- Backbone of a palm-sized indoor quadcopter; it also guards the propellers. Datum: centre of its underside, z up, nose toward -y.
- Motors: 7.0 mm cans with a 0.5 mm edge chamfer, at x and y = ±23.25, front faces at z = 3.6. They go in from below, are replaced often and reach 70 °C. Thrust and landings push them up.
- Propellers: 30.6 mm across, tips at z = 6 to 7.7.
- Flight board: 27.4 mm square, turned 45 degrees, underside at z = 4.2. It hangs in four grommets (bore 2.4, 0.8 mm of rubber below the board), 18.4 mm out on each axis. Clamping feet bear at z = 6.8; their 1.2 mm screws reach down to z = 0.8, with a battery beneath. Under the board hang four motor sockets, 4.2 mm deep, at (±12.3, ±3.4), and a USB socket, 4.9 mm deep, at (0, 9.55); all are plugged in from below. The board must go on one way round only.
- Battery sleeve below: 1.2 mm screws at (±9, ±8), entering 3.2 mm. It passes on a brief 20 N push.
- Foam pad, 10 x 15 mm, fixed below at y = -10.5 to 4.5.
- 300 a year.

Everything can rise from one flat underside, so I print it that way without support. PETG stands the 70 °C motors; PLA would soften.

Each ring has a 33 mm bore, 1.2 mm clear of the tips, and a 0.9 mm wall of two beads. It is 9.8 mm high at the outer corner, above the tips, and drops to 3.8 mm toward its neighbours to save weight. Three 2.2 x 2 mm spokes hold the motor collar. Its bore is drilled to 6.9 mm to grip the can, and a cone at the top meets the can's chamfer, so upward loads seat it.

Bridges between the rings carry 3.4 mm posts for the grommets to rest on, with 2.4 mm pegs up to z = 6.8. Their pilot holes are blind and end at z = 0.5, below the screw points but short of the battery. Two crossed braces carry the sleeve's 3.2 mm bosses, and gussets tie these to the thin ring walls. A 1 mm plate backs the foam.

The model, in CadQuery:

```python
"""Frame."""

import cadquery as cq
from math import atan2, cos, degrees, hypot, radians, sin, sqrt

MOTOR_PITCH = 46.5
MOTOR_D = 7
MOTOR_EDGE = 0.5
ARM = MOTOR_PITCH / 2
DUCT_D, DUCT_WALL = 34.8, 0.9
DUCT_RIM = [(27, 9.8), (35, 6.6), (73, 6.6), (105, 3.8), (122, 3.8), (146, 6)]  # degrees from the outward diagonal, height
COLLAR_D, COLLAR_H = 9.6, 3.6
COLLAR_BORE = 6.9
COLLAR_SEAT = MOTOR_EDGE - (MOTOR_D - COLLAR_BORE) / 2
SPOKES, SPOKE_W, SPOKE_H = 3, 2.2, 2
SPOKE_ROOT_R, SPOKE_END_R = 2, 0.8
HOLE_SQUARE = 26
POST_R = HOLE_SQUARE / sqrt(2)
POST_D, POST_H = 3, 3.4
BRIDGE_W = 2
PEG_D, PEG_H, PEG_EDGE = 2.4, 3.4, 0.2  # the board's grommets and the mount's feet slip over them
PILOT_D, PILOT_DEPTH = 0.95, 6.3  # blind, so that no screw can reach the battery
BAR_AT, BAR_BOW, BAR_W, BAR_H = 23.8, 0.8, 1, 2.2
SPINE_W, SPINE_H = 2.6, 2.2
BRACE_W, BRACE_H, PLATE_T = 1.6, 2, 1
BOSS_X, BOSS_Y, BOSS_H = 9, 8, 3.2  # for the cradle's screws
BOSSES = [(x * BOSS_X, y * BOSS_Y) for y in (-1, 1) for x in (-1, 1)]
LEAD_IN = 0.3
FOAM_W = 10
FOAM_L = 15
FOAM_REAR = 4.5
POSTS = [(0, -POST_R), (POST_R, 0), (-POST_R, 0), (0, POST_R)]


def polar(r, angle):
    return r * cos(radians(angle)), r * sin(radians(angle))


def turned(shape, angle):
    return shape.rotate((0, 0, 0), (0, 0, 1), angle)


def duct():
    """One guard ring with its spokes and motor collar; the bumper faces +x +y."""
    rim = DUCT_RIM + [(360 - angle, high) for angle, high in reversed(DUCT_RIM)]
    top = DUCT_RIM[0][1]
    inner_r = DUCT_D / 2 - DUCT_WALL

    sections = []
    for angle, high in rim:
        plane = cq.Plane(
            origin=(0, 0, 0),
            xDir=(*polar(1, 45 + angle), 0),
            normal=(*polar(1, angle - 45), 0),
        )
        section = cq.Workplane(plane).center(DUCT_D / 4, high).rect(DUCT_D / 2, top, centered=False)
        sections.append(section.val())
    above_rim = cq.Workplane(obj=cq.Solid.makeLoft(sections, True))
    ring = cq.Workplane("XY").circle(DUCT_D / 2).circle(inner_r).extrude(top).cut(above_rim)

    spokes = (
        cq.Workplane("XY").circle(DUCT_D / 2).circle(inner_r).extrude(SPOKE_H)
        .union(cq.Workplane("XY").circle(COLLAR_D / 2).extrude(SPOKE_H))
    )
    spoke = cq.Workplane("XY").box((DUCT_D - DUCT_WALL) / 2, SPOKE_W, SPOKE_H, centered=(False, True, False))
    for i in range(SPOKES):
        spokes = spokes.union(turned(spoke, i * 360 / SPOKES))
    for r, fillet_r in ((inner_r, SPOKE_END_R), (COLLAR_D / 2, SPOKE_ROOT_R)):
        spokes = (
            spokes.edges("|Z")
            .filter(lambda e: abs(hypot(e.Center().x, e.Center().y) - r) < 0.01)
            .fillet(fillet_r)
        )

    # the can goes in from below and stops on the cone
    r = COLLAR_BORE / 2
    bore = (
        cq.Workplane("XZ")
        .polyline([(0, 0), (r + LEAD_IN, 0), (r, LEAD_IN), (r, COLLAR_H - COLLAR_SEAT), (r - COLLAR_SEAT, COLLAR_H), (0, COLLAR_H)])
        .close()
        .revolve(360, (0, 0, 0), (0, 1, 0))
    )
    collar = cq.Workplane("XY").circle(COLLAR_D / 2).extrude(COLLAR_H)
    return ring.union(spokes).union(collar).cut(bore)


def frame_web(web):
    """A flat member of the frame, ended inside the walls of the ducts that it joins."""
    ducts = (
        cq.Workplane("XY")
        .rarray(MOTOR_PITCH, MOTOR_PITCH, 2, 2)
        .circle((DUCT_D - DUCT_WALL) / 2)
        .extrude(POST_H)
    )
    return web.cut(ducts)


half_gap, slant = ARM - DUCT_D / 2, degrees(atan2(BOSS_Y, BOSS_X))
bridges = cq.Workplane("XY").polarArray(POST_R, 0, 360, 4).rect(BRIDGE_W, ARM).extrude(POST_H)

# two concentric arcs, BAR_W apart
reach = half_gap + DUCT_WALL
bow_r = (reach**2 + BAR_BOW**2) / (2 * BAR_BOW)
dx, dy = BAR_W / 2 * (bow_r - BAR_BOW) / bow_r, BAR_W / 2 * reach / bow_r
bar = (
    cq.Workplane("XY")
    .moveTo(BAR_AT - dx, -reach - dy)
    .threePointArc((BAR_AT - BAR_BOW - BAR_W / 2, 0), (BAR_AT - dx, reach + dy))
    .lineTo(BAR_AT + dx, reach - dy)
    .threePointArc((BAR_AT - BAR_BOW + BAR_W / 2, 0), (BAR_AT + dx, -reach + dy))
    .close()
    .extrude(BAR_H)
)
bars = bar
for i in range(1, 4):
    bars = bars.union(turned(bar, i * 90))

# from duct to duct under the board; they carry the cradle
brace = cq.Workplane("XY").rect(2 * POST_R, BRACE_W).extrude(BRACE_H)
braces = turned(brace, slant).union(turned(brace, -slant))

# each backs the duct's thin wall where the inner spoke ends, and ties it to a boss
gussets = (
    cq.Workplane("XY")
    .polyline([(BOSS_X, BOSS_Y), (POST_R, BOSS_Y), polar(POST_R, slant)])
    .close()
    .offset2D(BRACE_W / 2, "arc")
    .extrude(BOSS_H)
    .mirror("YZ", union=True)
    .mirror("XZ", union=True)
)

# the foam's plate; with the spine it lets the board go on one way round only
plate = (
    cq.Workplane("XY")
    .box(FOAM_W, FOAM_L, PLATE_T, centered=(True, False, False))
    .translate((0, FOAM_REAR - FOAM_L, 0))
)
spine = (
    cq.Workplane("XY")
    .box(SPINE_W, POST_R, SPINE_H, centered=(True, False, False))
    .translate((0, -POST_R, 0))
)
bosses = cq.Workplane("XY").pushPoints(BOSSES).circle(POST_D / 2).extrude(BOSS_H)
posts = cq.Workplane("XY").pushPoints(POSTS).circle(POST_D / 2).extrude(POST_H)
pegs = (
    cq.Workplane("XY")
    .pushPoints(POSTS)
    .circle(PEG_D / 2)
    .extrude(POST_H + PEG_H)
    .faces(">Z")
    .edges()
    .chamfer(PEG_EDGE)
)

frame = (
    duct()
    .translate((ARM, ARM, 0))
    .mirror("YZ", union=True)
    .mirror("XZ", union=True)
    .union(frame_web(bridges))
    .union(frame_web(bars))
    .union(frame_web(braces))
    .union(frame_web(gussets))
    .union(plate)
    .union(spine)
    .union(bosses)
    .union(posts)
    .union(pegs)
)
frame = (
    frame.copyWorkplane(cq.Workplane("XY", origin=(0, 0, BOSS_H)))
    .pushPoints(BOSSES)
    .hole(PILOT_D)
)
frame = (
    frame.copyWorkplane(cq.Workplane("XY", origin=(0, 0, POST_H + PEG_H)))
    .pushPoints(POSTS)
    .hole(PILOT_D, PILOT_DEPTH)
)

result = frame
```
